400,000 of these a year go onto the motors of a small quadcopter, one each. Heights are from the motor can's top face.

The motor's shaft is 1.0 mm thick and ends at 5.0, with a straight knurl of 1.08 mm from 1.7 to 4.7. The mating wheel is acetal: 78 teeth, module 0.3, 20°, profile shift -0.3, axis 13.35 mm away. Its teeth lie between 1.8 and 3.3 and can ride 0.3 mm higher. The ratio is 7.09 to 1.

Motor and pinion are pushed up together through a 6.6 mm window in the frame, whose upper face is at 1.0. The wheel is slid on later, from above.

Design for 1.8 mN m and 35,500 rpm, dry, with some dust. The pinion must not slip or work loose, and we don't want glue near the motor.

At 35,500 rpm the teeth must run true to the bore, so the blank is turned, drilled and parted from brass rod in one chucking, then hobbed while held on that bore. Free-cutting brass suits both steps and runs well against acetal.

The ratio gives 11 teeth. So few are undercut, but a profile shift of +0.3 lessens that and makes them thicker at the root. The tip diameter is 4.08 mm, which passes the 6.6 mm window easily. The force on a tooth is 1.8 / 1.65 = 1.1 N.

The length is 3.7 mm. It starts 0.3 mm above the frame, ends level with the shaft, and covers the wheel's face wherever that floats.

The bore is a plain 1.0 mm, and the motor's knurl cuts 0.04 mm into it on each side, which holds without glue. A 0.2 mm lead-in at the bottom starts the press. The upper tooth ends are chamfered 0.3 mm for the wheel to slide over.

The model, in build123d:

```python
"""Pinion. Z = 0 is its lower end, 1.3 above the motor can's top face."""

import math
from build123d import *

MODULE, PRESSURE_ANGLE = 0.3, 20
PINION_TEETH = 11
PINION_SHIFT = 0.3  # the gear has as much the other way
DEDENDUM = 1.35  # modules: deep roots keep the tips from bottoming where the moulded centres come out close
PINION_BACKLASH = 0.02
PINION_D = MODULE * (PINION_TEETH + 2 + 2 * PINION_SHIFT)
PINION_L = 3.7
PINION_LEAD_IN = 0.2
PINION_BORE = 1.0
TOOTH_CHAMFER = 0.3  # on the ends that slide into mesh
UP = (Align.CENTER, Align.CENTER, Align.MIN)


def steps(first, last, count):
    return [first + (last - first) * i / count for i in range(count + 1)]


def outline(points, plane=Plane.XY, radius=0.0, grow=0.0):
    """A polygon on a plane, grown all round and with rounded corners."""
    turn = sum(a[0] * b[1] - a[1] * b[0] for a, b in zip(points, [*points[1:], points[0]]))
    with BuildSketch(plane) as sketch:
        Polygon(*(points if turn > 0 else points[::-1]), align=None)
        if grow:
            offset(amount=grow, kind=Kind.INTERSECTION)
        if radius:
            fillet(sketch.vertices(), radius)
    return sketch.sketch


def teeth(count, shift, backlash):
    """The outline of an involute spur gear, with a tooth on +X."""
    angle, pitch = math.radians(PRESSURE_ANGLE), MODULE * count / 2
    base, tip, root = pitch * math.cos(angle), pitch + MODULE * (1 + shift), pitch - MODULE * (DEDENDUM - shift)
    involute = lambda a: math.tan(a) - a
    half = (MODULE * (math.pi / 2 + 2 * shift * math.tan(angle)) - backlash) / (2 * pitch) + involute(angle)
    edges = []
    for i in range(count):
        def flank(radius, side, tooth=i):
            a = 2 * math.pi * tooth / count + side * (half - involute(math.acos(min(base / radius, 1))))
            return Vector(radius * math.cos(a), radius * math.sin(a))
        radii = steps(max(base, root), tip, 2)
        edges += [Edge.make_three_point_arc(*(flank(r, side) for r in radii)) for side in (-1, 1)]
        edges += [Edge.make_line(flank(root, side), flank(base, side)) for side in (-1, 1) if root < base]
        edges += [Edge.make_line(flank(tip, -1), flank(tip, 1)), Edge.make_line(flank(root, 1), flank(root, -1, i + 1))]
    return Face(Wire(edges))


with BuildPart() as pinion:
    extrude(teeth(PINION_TEETH, PINION_SHIFT, PINION_BACKLASH), PINION_L, dir=(0, 0, 1))
    Cylinder(PINION_BORE / 2, PINION_L, align=UP, mode=Mode.SUBTRACT)
    Cone(PINION_BORE / 2 + PINION_LEAD_IN, PINION_BORE / 2, PINION_LEAD_IN, align=UP, mode=Mode.SUBTRACT)
    tip = PINION_D / 2
    revolve(outline([(tip - TOOTH_CHAMFER, PINION_L), (tip + 1, PINION_L), (tip + 1, PINION_L - TOOTH_CHAMFER - 1)], Plane.XZ), Axis.Z, mode=Mode.SUBTRACT)

result = pinion.part
```
